- Upper half of the base under a turning litter drum: carries its supports, catches spills, covers electronics.
- Datum: floor; x right from the drum's middle, y rear. Deck at z = 103.
- Drum: axis z = 263, radius 237, 450 mm long, slightly crowned; lifts out upward.
- Base bottom: joins at z = 63 on a bowed outline, x = −276 to 301, y = ±188, with a 2.8 mm tongue. Under the drum's axis its ribs stand up to z = 18.5 from x = −160 to 160, and up to z = 31 at x = −222. Ten 3.5 mm screws at (170, ±167), (272, ±118), (−198, ±155), (−238, ±70), (0, ±146).
- Supports: feet 16 x 26 mm, 28 mm deep, at (246, ±90) and (−246, ±29); a screw from below each. Up to 150 N per side.
- Pinion and gearbox reach down to z = 100, x = 227 to 284, y = ±20.
- Leads whose plugs need a 14 mm hole pass at (268, ±56), a thin one at (−250, 0).
- Button panel, 62 x 22 mm, front right corner, z = 86.
- Urine, wet wiping; 40,000 yearly.

Spills decide the layout: deck and cradle are one moulding without a seam, so what falls from the drum stays in an open bowl that can be wiped. The cradle follows the drum with a 3 mm gap and hangs down to z = 20, inside the lower half.

At 577 mm long the part must still meet its partner. ABS shrinks by about 0.5%, some 3 mm; PP would shrink several times as much. Walls are 3 mm.

Each support foot stands in a mortise 28 mm deep with 0.1 mm of play a side. A knock on the drum then loads the mortise's walls, and the screw only holds the foot down. Two ribs tie each mortise to the cradle.

The pinion and gearbox dip into a shallow well with its floor at z = 97, which drains into the cradle. Kerbs 3 mm high round the two plug holes and the thin lead's hole keep spills off the electronics. The thin lead, an infrared emitter's, comes down between the left support's back, at x = −246, and the inside of that support's cover, at x = −254.6. A hole 7 mm wide at (−250, 0) would end 0.5 mm from the support, too close for a kerb, and urine and wiping water could run through it into the lower half. So the hole is 5.4 x 14 mm, midway in those 8.6 mm, and its kerb, 1.2 mm thick, clears support and cover by 0.4 mm each. Draft narrows the hole to 5.25 mm at the bottom, so the harness's designer is asked for a plug at most 5 mm thick on this lead, such as a two-pin one of 2 mm pitch. Slides form the panel's window and two small side holes.

CAD program (build123d, mm):

```python
"""Base top."""

import math
from functools import cache
from build123d import *

WALL = 3
AXIS_Z = 263  # the drum's axis above the floor
DRUM_R, DRUM_END = 237, 225
CROWN_R, CORNER_R, CORNER_X, SHOULDER = 3600, 58, 162, 64
BASE_LOW, CREASE_Z, DECK_Z = 11, 63, 103
BASE_LEFT, BASE_RIGHT, BASE_Y, BASE_MID = -276, 301, 188, 15
SIDE_BOW, LEFT_BOW, RIGHT_BOW, LEFT_CORNER, RIGHT_CORNER = 2100, 262, 1500, 72, 100
UPPER_BAND = [(CREASE_Z, 0), (75, 0.7), (86, 1.8), (95, 3.4), (100, 5), (DECK_Z, 7)]  # height, set-back from the crease
LOWER_BAND = [(CREASE_Z, 0), (50, 1.8), (37, 4.6), (25, 8.5), (16, 13), (BASE_LOW, 19)]
LEFT_DOME, RIGHT_DOME = 1.8, 1.25  # the ends fall back so much faster than the sides
CRADLE_GAP = 3
DRAFT, RIB = 0.7, 1.8
COVE, THIN_COVE, RIB_COVE = 1.5, 1.2, 0.8  # inside corners: between full walls, between thinner ones, and at the roots of ribs
LAP, LAP_PLAY = 3, 0.5  # the lap joint with the base bottom: the rebate's height, and the play across it
PILOT = 2.8
CLEAR = 4
BOSS = 7.4
SUPPORT_X = 243
BRACKET_FEET = (-90, 90)
LEFT_FEET = (-29, 29)
TENON, TENON_L, TENON_DEEP, TENON_PLAY = 26, 16, 28, 0.1  # they stand in mortises in the deck
MORTISE_COVE = 1  # the mortises' inside corners, which the tenons' chamfers clear
MORTISE_WALL = 2.4
GEAR_WELL, GEAR_WELL_Z = (224, 286, 24), 97  # in the deck: x from, x to, half width; its floor
SCREW_ROW = ((170, 167, 74), (272, 118, 82), (-198, 155, 78.5), (-238, 70, 82), (0, 146, 51))  # z: where the bosses meet
BASE_SCREWS = [(x, side * y, z) for x, y, z in SCREW_ROW for side in (-1, 1)]
SIDE_HOLES, SIDE_HOLE = ((5, 70), (87, 76)), 5
LEAD_HOLE, KERB = 14, 3  # the plugs pass through the deck here
EMITTER_SLOT, EMITTER_KERB = (5.4, 14), 1.2  # the emitter lead's hole, and its kerb's wall, which clears the support and its cover by 0.4
CORNER_AXIS, FASCIA_R, FASCIA_TURN, FASCIA_Z = (198.5, -79.6), 98.3, 25, 86
FASCIA, FASCIA_CORNER, FASCIA_BOW = (62, 22), 4.5, (1.2, -2.7)  # bow: its lower and upper edge against its middle
FASCIA_T, FASCIA_GAP, FASCIA_LEDGE = 1.8, 0.9, 2.2
SLOPE = math.tan(math.radians(DRAFT))


def polar(radius, degrees, about=(0, 0)):
    return about[0] + radius * math.cos(math.radians(degrees)), about[1] + radius * math.sin(math.radians(degrees))


def drum_profile(inset, end):
    """Half the drum's outline, x along the axis and y the radius, set in from the skin."""
    hub = (0, DRUM_R - CROWN_R)
    swing = math.degrees(math.asin(CORNER_X / (CROWN_R - CORNER_R)))
    centre, corner = polar(CROWN_R - CORNER_R, 90 - swing, hub), CORNER_R - inset
    a, m, b = (polar(corner, 90 - t, centre) for t in (swing, SHOULDER / 2, SHOULDER))
    c = (end, b[1] - (end - b[0]) * math.tan(math.radians(SHOULDER)))
    left = lambda p: (-p[0], p[1])
    with BuildSketch() as profile:
        with BuildLine():
            ThreePointArc(left(a), (0, DRUM_R - inset), a)
            ThreePointArc(a, m, b)
            Polyline(b, c, (end, 0), (-end, 0), left(c), left(b))
            ThreePointArc(left(b), left(m), left(a))
        make_face()
    return profile.sketch


@cache
def barrel(inset=0, end=DRUM_END, arc=360):
    """The drum's skin about X, from +Y through +Z."""
    with BuildPart() as body:
        revolve(drum_profile(inset, end), Axis.X, arc)
    return body.part


def base_plan(back, inset=0):
    """The base from above: four bowed sides and four round corners."""
    with BuildSketch() as plan:
        with Locations((BASE_LEFT + LEFT_BOW, 0)):
            Circle(LEFT_BOW - back * LEFT_DOME - inset)
            Rectangle(2 * LEFT_BOW, 2 * LEFT_BOW, align=(Align.MIN, Align.CENTER))
        for side in (-1, 1):
            with Locations((BASE_MID, side * (SIDE_BOW - BASE_Y))):
                Circle(SIDE_BOW - back - inset, mode=Mode.INTERSECT)
        with Locations(Location((BASE_RIGHT - RIGHT_BOW, 0), 180)):
            Circle(RIGHT_BOW - back * RIGHT_DOME - inset, mode=Mode.INTERSECT)
        fillet(plan.vertices().sort_by(Axis.X)[:2], LEFT_CORNER - back - inset)
        fillet(plan.vertices().sort_by(Axis.X)[-2:], RIGHT_CORNER - back - inset)
    return plan.face()


@cache
def base_body(upper, inset=0):
    """The base's skin above or below the crease; with an inset, the room inside it, open at the crease."""
    band, way = (UPPER_BAND, 1) if upper else (LOWER_BAND, -1)
    rows = [band[0]]
    for before, row, after in zip(band, band[1:], band[2:]):
        lean = math.atan2(after[1] - before[1], abs(after[0] - before[0]))
        rows.append((row[0] - way * inset * math.sin(lean), row[1] + inset * (math.cos(lean) - 1)))
    rows.append((band[-1][0] - way * inset, band[-1][1] - inset * 0.5))
    with BuildPart() as body:
        loft([Pos(0, 0, z) * base_plan(back, inset) for z, back in rows])
    return body.part


def boss(d, root, tip):
    """A drafted post along z, d across at its tip."""
    high = abs(tip - root)
    return Solid.make_cone(d / 2 + high * SLOPE, d / 2, high, Plane((0, 0, root), (1, 0, 0), (0, 0, tip - root)))


def pin(d, start, end):
    return Solid.make_cylinder(d / 2, abs(end - start), Plane((0, 0, start), (1, 0, 0), (0, 0, end - start)))


def block(x, y, z):
    """A box between the given pairs of faces."""
    return Solid.make_box(*(abs(b - a) for a, b in (x, y, z)), Plane((min(x), min(y), min(z))))


def rib(a, b, root, tip, thick=RIB):
    """A drafted rib from a to b, thick at its root."""
    a, b, lean = Vector(a), Vector(b), abs(tip - root) * SLOPE
    place = Location((a + b) / 2, math.degrees(math.atan2(b.Y - a.Y, b.X - a.X)))
    return Solid.make_loft([place * Pos(0, 0, z) * Wire.make_rect((b - a).length - 2 * k, thick - 2 * k) for z, k in ((root, 0), (tip, lean))], True)


def level(shape, z):
    """The edges that lie at that height."""
    return shape.edges().filter_by(lambda e: all(abs((e @ t).Z - z) < 0.001 for t in (0, 0.5, 1)))


def rounded(solid, z, radius):
    """The solid with its edges at that height rounded."""
    return solid.fillet(radius, level(solid, z))


def coved(wall, root, radius=RIB_COVE):
    """A rib, post or wall that stands at that height, with a fillet round its root."""
    box = wall.bounding_box()
    ground = block((box.min.X - 9, box.max.X + 9), (box.min.Y - 9, box.max.Y + 9), (root, root + math.copysign(1, root - box.center().Z)))
    whole = wall + ground
    return whole.fillet(radius, [e for e in level(whole, root) if box.min.X - 1 < e.center().X < box.max.X + 1 and box.min.Y - 1 < e.center().Y < box.max.Y + 1]) - ground


SUPPORT_BACK = SUPPORT_X + WALL
PANEL_AT = polar(FASCIA_R, FASCIA_TURN - 90, CORNER_AXIS)
PANEL = Plane((*PANEL_AT, FASCIA_Z), (*polar(1, FASCIA_TURN), 0), (*polar(1, FASCIA_TURN - 90), 0))
EMITTER_HOLE, LEAD_HOLES = (-SUPPORT_BACK - 4.3, 0), [(SUPPORT_BACK + 22, side * 56) for side in (-1, 1)]
MORTISES = [(side * SUPPORT_BACK, y) for side, feet in ((1, BRACKET_FEET), (-1, LEFT_FEET)) for y in feet]
MORTISE_Z = DECK_Z - TENON_DEEP


def cradle(wall=0):
    """The hollow in which the drum turns, with drafted ends."""
    end = DRUM_END + CRADLE_GAP + wall
    with BuildPart() as hollow:
        add(Pos(0, 0, AXIS_Z) * barrel(-CRADLE_GAP - wall, end + 1))
        with BuildSketch(Plane.XZ):
            Polygon((2 - end, 0), (end - 2, 0), (end + 0.2, DECK_Z * 1.1), (-end - 0.2, DECK_Z * 1.1), align=None)
        extrude(amount=DRUM_R + 20, both=True, mode=Mode.INTERSECT)
    return hollow.part


def corner_skin(outer, inner):
    """A layer that follows the base's corner, between two depths under the button panel's face."""
    half = FASCIA[1] / 2
    arc = lambda depth: [(0, y, z - depth) for y, z in ((-half - 2, FASCIA_BOW[0] + 0.05), (0, 0), (half + 2, FASCIA_BOW[1] - 0.75))]
    a, b = arc(outer), arc(inner)
    side = Face(Wire([Edge.make_three_point_arc(*a), Edge.make_line(a[2], b[2]), Edge.make_three_point_arc(*b[::-1]), Edge.make_line(b[0], a[0])]))
    axis = Axis((0, 0, -FASCIA_R), (0, 1, 0))
    return Solid.revolve(side.rotate(axis, -25), 50, axis)


def face_height(x, y):
    """How far the panel's curved face stands out from its middle; negative where it lies behind."""
    low, high = FASCIA_BOW
    t = 2 * y / FASCIA[1]
    return -x ** 2 / (2 * FASCIA_R) + t * (high - low) / 2 + t * t * (high + low) / 2


def panel_window(grow, depth=0, start=-BASE_Y - 10):
    """A cut along y round the button panel's outline, as it lies at that depth; a slide draws that way."""
    x, y = FASCIA[0] / 2 + grow, FASCIA[1] / 2 + grow
    corners = [PANEL.from_local_coords((a * x, b * y, face_height(x, b * y) - depth - (a < 0) * 0.4)) for a, b in ((-1, -1), (1, -1), (1, 1), (-1, 1))]
    with BuildPart() as window:
        with BuildSketch(Plane.XZ.offset(-start)) as outline:
            Polygon([(p.X, p.Z) for p in corners], align=None)
            fillet(outline.vertices(), FASCIA_CORNER + grow)
        extrude(amount=start - PANEL_AT[1] - 28)
    return window.part


def mortise(grow, top, floor):
    """A drafted pocket for a tenon, grown by so much."""
    long = TENON_L + 2 * grow
    pocket = rib((-long / 2, 0), (long / 2, 0), top, floor, TENON + 2 * grow)
    return pocket.fillet(MORTISE_COVE + grow - TENON_PLAY, pocket.edges() - level(pocket, top))


well_from, well_to, well_y = GEAR_WELL
with BuildPart() as room:
    add(base_body(True, WALL))
    add(cradle(WALL), mode=Mode.SUBTRACT)
    fillet(room.edges().filter_by(lambda e: (e @ 0.5).Z > DECK_Z - WALL - 2.5), COVE)
with BuildPart() as bosses:
    for x, y, z in BASE_SCREWS:
        with Locations((x, y)):
            add(boss(BOSS, DECK_Z - 1, z))
    for x, y in MORTISES:  # the mortises' walls, tied to the cradle by two ribs each
        add(Pos(x, y) * coved(mortise(MORTISE_WALL, DECK_Z - WALL, MORTISE_Z - 2.5), DECK_Z - WALL, THIN_COVE))
        add([rib((x, y + side * 10), (math.copysign(DRUM_END - 16, x), y + side * 10), DECK_Z - 1, MORTISE_Z + 2) for side in (-1, 1)])
    add(cradle(WALL / 2), mode=Mode.SUBTRACT)
with BuildPart() as bowl:  # the cradle hangs down into the base bottom
    add(cradle(WALL))
    add(block((BASE_LEFT, BASE_RIGHT), (-BASE_Y, BASE_Y), (0, CREASE_Z)), mode=Mode.INTERSECT)
with BuildPart() as recess:
    add(PANEL * corner_skin(-3, FASCIA_T))
    add(panel_window(FASCIA_GAP), mode=Mode.INTERSECT)
with BuildPart() as top:
    add(base_body(True))
    add(room.part, mode=Mode.SUBTRACT)
    add(bowl.part)
    # a well for the pinion and the gearbox, which drains into the cradle
    sump = rib((well_from + 4, 0), (well_to + 2.5, 0), DECK_Z - WALL, GEAR_WELL_Z - 2.5, 2 * well_y + 5)
    add(rounded(coved(sump, DECK_Z - WALL, THIN_COVE), GEAR_WELL_Z - 2.5, THIN_COVE + 2.5))
    add([cradle(), rounded(rib((well_from, 0), (well_to, 0), DECK_Z, GEAR_WELL_Z, 2 * well_y), GEAR_WELL_Z, THIN_COVE)], mode=Mode.SUBTRACT)
    add(bosses.part)
    with BuildSketch(Plane.XY.offset(CREASE_Z)):  # rebate of the lap joint
        add(base_plan(0, (WALL - LAP_PLAY) / 2))
        add(base_plan(0, WALL + 1), mode=Mode.SUBTRACT)
    extrude(amount=LAP, mode=Mode.SUBTRACT)
    for x, y, z in BASE_SCREWS:
        with Locations((x, y)):
            add(boss(PILOT - 0.35, z, z + 18.8), mode=Mode.SUBTRACT)
    # holes for the leads, with kerbs that keep spills off the board
    with Locations(*LEAD_HOLES):
        add(boss(LEAD_HOLE + 3.6, DECK_Z, DECK_Z + KERB))
        add(boss(LEAD_HOLE, DECK_Z + KERB, DECK_Z - WALL), mode=Mode.SUBTRACT)
    # mortises for the supports, with a lead-in and a screw hole; a hole with a kerb for the emitter's lead
    with Locations(*MORTISES):
        add([mortise(TENON_PLAY, DECK_Z, MORTISE_Z), pin(CLEAR + 0.5, MORTISE_Z - 3, MORTISE_Z)], mode=Mode.SUBTRACT)
    with BuildSketch(Plane.XY.offset(DECK_Z)):
        with Locations(*MORTISES):
            RectangleRounded(TENON_L + 1.4, TENON + 1.4, MORTISE_COVE + 0.6)
    extrude(amount=-1, taper=35, mode=Mode.SUBTRACT)
    with BuildSketch(Plane.XY.offset(DECK_Z)):
        with Locations(EMITTER_HOLE):
            RectangleRounded(EMITTER_SLOT[0] + 2 * EMITTER_KERB, EMITTER_SLOT[1] + 2 * EMITTER_KERB, 2 + EMITTER_KERB)
    extrude(amount=KERB, taper=DRAFT)
    with BuildSketch(Plane.XY.offset(DECK_Z + KERB)):
        with Locations(EMITTER_HOLE):
            RectangleRounded(*EMITTER_SLOT, 2)
    extrude(amount=-WALL - KERB, taper=DRAFT, mode=Mode.SUBTRACT)
    # recess and window for the button panel; two small holes on the right
    add([recess.part, panel_window(-FASCIA_LEDGE, FASCIA_T)], mode=Mode.SUBTRACT)
    add([Plane.YZ * Pos(hole) * pin(SIDE_HOLE, BASE_RIGHT - 12, BASE_RIGHT + 1) for hole in SIDE_HOLES], mode=Mode.SUBTRACT)

result = top.part
```
